In the base of our robot arm, the cables going up through the turning joint need a fixed grip and a place to unplug. Design the part that gives both.

Datum: the joint's vertical axis, and the underside of the 6 mm steel motor plate above. The plate is flat and free for fixing from x = −20 to 50 and y = 32 to 48. It slides up to 1.5 mm each way along x to tighten the motor's belt, and is then screwed down. The motor starts at x = −44.8, the base wall is at 96 mm radius, and the floor is about 100 mm down.

The bundle must hang exactly on the axis, gripped 36 mm down. Its lined clip has a 15 mm bore, a 2 mm wall and an M4 hole 13.5 mm from the bundle's centre. Six sockets latch into 2 mm panels: one of 12 × 16 mm, four of 9 × 12 and one of 9 × 9. Plugs are pushed in by hand, at about 50 N. The space is dry. We need 600 a year.

The sockets latch into 2 mm, so I use one piece of 2 mm DC01 sheet, laser cut, bent once to an L and zinc plated. The foot lies under the motor plate on two M4 screws. The web hangs 54 mm down and stays flat for the clip and the sockets.

The web's face stands 9.5 mm from the axis: half the 15 mm bundle plus the clip's 2 mm wall. That puts the bundle on the axis in y. Along x the motor plate slides 1.5 mm each way, and with round holes in the foot the bundle could end up to 1.5 mm off the axis. So the foot has two slots, 4.5 mm wide and 7.5 mm long along x, and the bracket is set on the axis and screwed down once the belt is tight. The clip hole is at x = −13.5, on the side away from the sockets.

The six windows lie in two rows of three, 23 and 41 mm down, each 0.2 mm larger than its socket. At least 3.8 mm of sheet remains between the rows.

Pushing a plug into the lower row bends the 86 mm wide sheet at its root by 50 N × 41 mm. With a section modulus of 57 mm³ that is 36 MPa, which mild steel carries easily.

CAD program (CadQuery, mm):

```python
"""Harness bracket. The origin lies on the joint's axis, 121 mm below the underside of the motor plate, and z points up."""

import cadquery as cq

CLEARANCE = {3: 3.4, 4: 4.5, 5: 5.5, 6: 6.6, 10: 11}
SOCKETS = {"power": (12, 16), "slim power": (9, 12), "signal": (9, 9)}  # each across and along the motor
CLIP_WALL = 2
CLIP_EAR = 6
BUNDLES = {1: 15}  # their bores, by axis: each is 0.4 to 1 under its packed bundle, and grips it
RING_DECK = 162
POST_1, PLATE_1_SHEET = (6, 35, 8), 6
PLATE_1_TOP = RING_DECK - POST_1[1]
MOTOR_1_FACE = PLATE_1_TOP - PLATE_1_SHEET
BRACKET_SHEET, BRACKET_CORNER, BRACKET_ENDS, BRACKET_EDGE, BRACKET_FOOT = 2, 3, (-22, 64), 67, 46  # the level of its lower edge; its foot's reach
BRACKET_WEB = BUNDLES[1] / 2 + CLIP_WALL
BRACKET_SCREWS = (4, [(-12, 38), (46, 38)])  # size, spots
BASE_CLIP_SCREW = (4, (-BUNDLES[1] / 2 - CLIP_EAR, 85))  # size, spot
BASE_SOCKETS = {  # the arm's harness unplugs here
    "power 2": ("power", (23, 98)), "power 3": ("slim power", (40, 98)), "power 6": ("slim power", (55, 98)),
    "power 4": ("slim power", (23, 80)), "power 5": ("slim power", (40, 80)), "signal": ("signal", (55, 80))}
SOCKET_PLAY = 0.2  # in the bracket's windows
BELT_SLIDE = 1.5  # the motor plate slides this far each way; the foot's slots make up for it


def make_harness_bracket():
    t, web, top = BRACKET_SHEET, BRACKET_WEB, MOTOR_1_FACE
    bracket = (
        cq.Workplane("YZ", origin=(BRACKET_ENDS[0], 0, 0))
        .moveTo(web, BRACKET_EDGE)
        .lineTo(web + t, BRACKET_EDGE)
        .lineTo(web + t, top - 2 * t)
        .tangentArcPoint((t, t))
        .lineTo(BRACKET_FOOT, top - t)
        .lineTo(BRACKET_FOOT, top)
        .lineTo(web + 2 * t, top)
        .tangentArcPoint((-2 * t, -2 * t))
        .close()
        .extrude(BRACKET_ENDS[1] - BRACKET_ENDS[0])
        .edges("(<Z and |Y) or (>Y and |Z)")
        .fillet(BRACKET_CORNER)
    )

    web_plane = cq.Workplane("XZ", origin=(0, web + t, 0))
    for kind, spot in BASE_SOCKETS.values():
        across, along = SOCKETS[kind]
        bracket = bracket.cut(web_plane.center(*spot).rect(across + SOCKET_PLAY, along + SOCKET_PLAY).extrude(t))

    size, spots = BRACKET_SCREWS
    width = CLEARANCE[size]
    slots = cq.Workplane("XY", origin=(0, 0, top - t)).pushPoints(spots).slot2D(2 * BELT_SLIDE + width, width).extrude(t)

    size, spot = BASE_CLIP_SCREW
    clip_hole = web_plane.center(*spot).circle(CLEARANCE[size] / 2).extrude(t)
    return bracket.cut(slots).cut(clip_hole)


result = make_harness_bracket()
```
